Carries the lift gearbox of a pallet shuttle on the cart's floor sheet. Datum: gearbox axis and mounting face, heights from the floor, in mm.

- Gearbox: axis 71.2 high, pilot Ø80, four M10 on a 100 circle at 45°. It stands inboard of the face.
- Chain: 41 outboard of the face, its lower strand pulling forward with up to 8.2 kN, 40.6 high at the pinion. The bracket must slide 4 either way to tension it.
- Floor holes for M8: 50 outboard, at 156.7, 104.7 and 54.7 ahead of the axis and 44.3 behind.
- An M8 jack screw pushes rearward, 9.5 outboard and 9.5 high, its tip 181.7 ahead.
- Gearbox and motor: 12 kg.
- Room behind: a bar 19 high begins 66 back; a Ø38 shaft crosses 82 back, 91 high. Above: 155.
- 150 a year.

The chain's lower strand pulls at 8.2 kN, 40.6 mm above the floor, and tries to tip the bracket forward with about 330 N m. I use 7.94 mm S355, laser-cut and folded once, with a foot 243 mm long. Four bolts spread over 201 mm hold it down. The jack screw bears on the front edge of the bend and takes the pull directly.

The foot reaches outboard, under the chain. Its slots are 17 mm long for M8 bolts, which gives the 4 mm of adjustment each way. The rear edge ends 61 mm behind the axis, so it can use that without touching the bar. The upright leans away from the shaft there. Ahead of the gearbox it slopes down to 45 mm above the floor at the front edge.

With a 15 mm bend radius, the pilot hole comes within about 8 mm of the bend. Cut flat, it would be drawn out of round, so the gearbox's holes are milled after folding.

CAD program (CadQuery, mm):

```python
"""Lift bracket.

y is up and x runs rearward: the floor lies at y = -41.24, the gearbox axis at x = 84.7, y = 30.
The mounting face is z = 0, with +z outboard.
"""

from math import sqrt
import cadquery as cq

CLEAR = {3: 3.4, 4: 4.5, 5: 5.5, 6: 6.6, 8: 9, 10: 11}
FRAME_T = 4.76
BRACKET_T = 7.94
BRACKET_R = 15
BELLY_Z = -46
FLOOR_Z = BELLY_Z + FRAME_T
LIFT = dict(y=84.7, z=30, pilot=80, pcd=100, screw=10, foot=(-72, -20, 30, 129))
PILOT_PLAY = 0.2
FOOT_W, FOOT_BOLT, FOOT_LEAD, FOOT_END = 61, 50, 25, 146

drive = LIFT

t, r = BRACKET_T, drive["pcd"] / 2 + drive["screw"] + 1
y0, y1 = min(drive["foot"]) - FOOT_LEAD, FOOT_END
knee = FLOOR_Z + 45
outer_r = BRACKET_R + t

# Bent foot
foot = (
    cq.Workplane("YZ", origin=(y0, 0, 0))
    .moveTo(FLOOR_Z, FOOT_W)
    .lineTo(FLOOR_Z, outer_r)
    .tangentArcPoint((outer_r, -outer_r))
    .lineTo(knee, 0)
    .lineTo(knee, t)
    .lineTo(FLOOR_Z + outer_r, t)
    .tangentArcPoint((-BRACKET_R, BRACKET_R))
    .lineTo(FLOOR_Z + t, FOOT_W)
    .close()
    .extrude(y1 - y0)
)

# Upright
top, run = drive["z"] + r - 8, r - 8
upright = (
    cq.Workplane("XY")
    .polyline([(y0, knee), (y1, knee), (y1 - 15, top), (drive["y"] - run, top)])
    .close()
    .extrude(t)
)

# Gearbox pilot and its ring of screws
pitch = drive["pcd"] / sqrt(2)
bracket = (
    foot.union(upright)
    .copyWorkplane(cq.Workplane("XY", origin=(drive["y"], drive["z"], t)))
    .hole(drive["pilot"] + PILOT_PLAY, t)
    .rarray(pitch, pitch, 2, 2)
    .hole(CLEAR[drive["screw"]], t)
)

# Slots for the floor bolts
slots = (
    cq.Workplane("XZ", origin=(0, FLOOR_Z, 0))
    .pushPoints([(y, FOOT_BOLT) for y in drive["foot"]])
    .slot2D(17, CLEAR[8])
    .extrude(-t)
)

result = bracket.cut(slots)
```
